- Fills the nose of a leg brace's cuff, so that the shin bears on it and stays clear of a motor below.
- Datum: ankle axis at the upright; x forward, y towards the other leg, z up.
- Cuff lining, inside profile at z = 194.5: from (8, 22.4) forward, a bend of 45.1 mm radius through 44°, 23.5 mm straight, 17.1 mm through 98°, 62 mm straight, 33.1 mm through 38°. The profile leans back 9°.
- The lining reaches from z = 163 to z = 226.
- Behind the lining, the cuff has a window on the side towards the other leg: from z = 170.5 to z = 218.5, and from about x = 54 back past the pad.
- Shin: front at x = 31, y = 67, about 45 mm radius. The motor's rear is at x = 40.
- Load: 64 N at each step, 154 N once, towards the cuff's nose.
- The shin bone's crest is sensitive; skin contact, sweat.
- 2 a year.

One side must match a leaning, pointed cuff and the other a round, upright shin, and the gap between them is about 30 mm at the middle. Sheet foam can't fill that, so the pad is milled from a block of firm foam.

The outside follows the lining over its full height of 63 mm. At the nose and on the motor bracket's side, the load spreads into the cuff over all of that height. On the side towards the other leg the cuff's window takes 48 mm of it, so the pad bears on 7.5 mm above the window and 7.5 mm below, and is pressed harder there. The inside is a cradle of 45 mm radius whose deepest line is at x = 31. That keeps the shin 9 mm behind the motor. The sides run back to x = 10 and centre the leg.

Firm foam would press hard on the bone's crest. Behind it I cut a hollow, 25.5 mm across and 16.5 mm deep from front to back. It leaves about 4 mm of foam in front of the bone, which can give, while the parts beside it carry the load. The hollow is 60 mm deep from the top and leaves a 3 mm floor.

CAD program (CadQuery, mm):

```python
"""Shin pad."""

import math

import cadquery as cq

SLIDER_BACK = 17.5
CUFF_Z = (160, 229)
CUFF_T = 1.9
CUFF_LEAN = 9
CUFF_MID = sum(CUFF_Z) / 2
CUFF_START = 8
CUFF_RUN = [(50, 44), 23.5, (22, 98), 62, (38, 38)]  # 100 wide inside the liner
SHIN_X, SHIN_Y, SHIN_R, SHIN_PAD_REAR = 31, 67, 45, 10  # the pad's cradle holds the shin 9 behind the motor
CORE_AT, CORE_SIZE, CORE_DEPTH = (43.5, 64.5), (25.5, 16.5), 60  # a hollow that lets the pad give at the shin bone's crest
LINER_T, LINER_Z, LINER_LEADS = 3, (163, 226), (19, 3)


def polar(r, angle):
    return cq.Vector(r * math.cos(math.radians(angle)), r * math.sin(math.radians(angle)), 0)


def trace(start, run, inset=0):
    """Follows a run from start, heading +x and turning left. Gives each stretch's points, inset to the left of it."""
    point, heading, stretches = cq.Vector(*start), 0, []
    for step in run:
        if isinstance(step, tuple):
            radius, angle = step
            centre = point + polar(radius, heading + 90)
            stretches.append([centre + polar(radius - inset, heading - 90 + angle * k / 2) for k in range(3)])
            heading += angle
            point = centre + polar(radius, heading - 90)
        else:
            stretches.append([point + polar(step * k, heading) + polar(inset, heading + 90) for k in range(2)])
            point += polar(step, heading)
    return [[(p.x, p.y) for p in points] for points in stretches]


CUFF_PLANE = cq.Workplane("XY", origin=(0, 0, CUFF_MID)).transformed(rotate=(0, -CUFF_LEAN, 0)).plane
LINER_START = (CUFF_START - LINER_LEADS[0], SLIDER_BACK)
LINER_RUN = [LINER_LEADS[0], *CUFF_RUN, LINER_LEADS[1]]


def cuff_bore():
    """The room inside the liner, on the cuff's leaning plane."""
    stretches = trace(LINER_START, LINER_RUN, CUFF_T + LINER_T)
    bore = cq.Workplane(CUFF_PLANE).moveTo(*stretches[0][0])
    for points in stretches:
        if len(points) == 3:
            bore = bore.threePointArc(points[1], points[2])
        else:
            bore = bore.lineTo(*points[1])
    return bore.close()


def shin_pad_core():
    return (
        cq.Workplane("XY", origin=(0, 0, LINER_Z[1]))
        .center(*CORE_AT)
        .slot2D(*CORE_SIZE, angle=90)
        .extrude(-CORE_DEPTH)
    )


# firm EVA: it fills the cuff's nose, so that push-off bears on it and the motor stays clear of the shin
band = cq.Workplane("XY", origin=(SHIN_PAD_REAR, 0, LINER_Z[0])).box(
    150, 150, LINER_Z[1] - LINER_Z[0], centered=False
)
shin = cq.Workplane("XY", origin=(SHIN_X - SHIN_R, SHIN_Y, CUFF_MID)).circle(SHIN_R).extrude(60, both=True)

result = cuff_bore().extrude(60, both=True).intersect(band).cut(shin).cut(shin_pad_core())
```
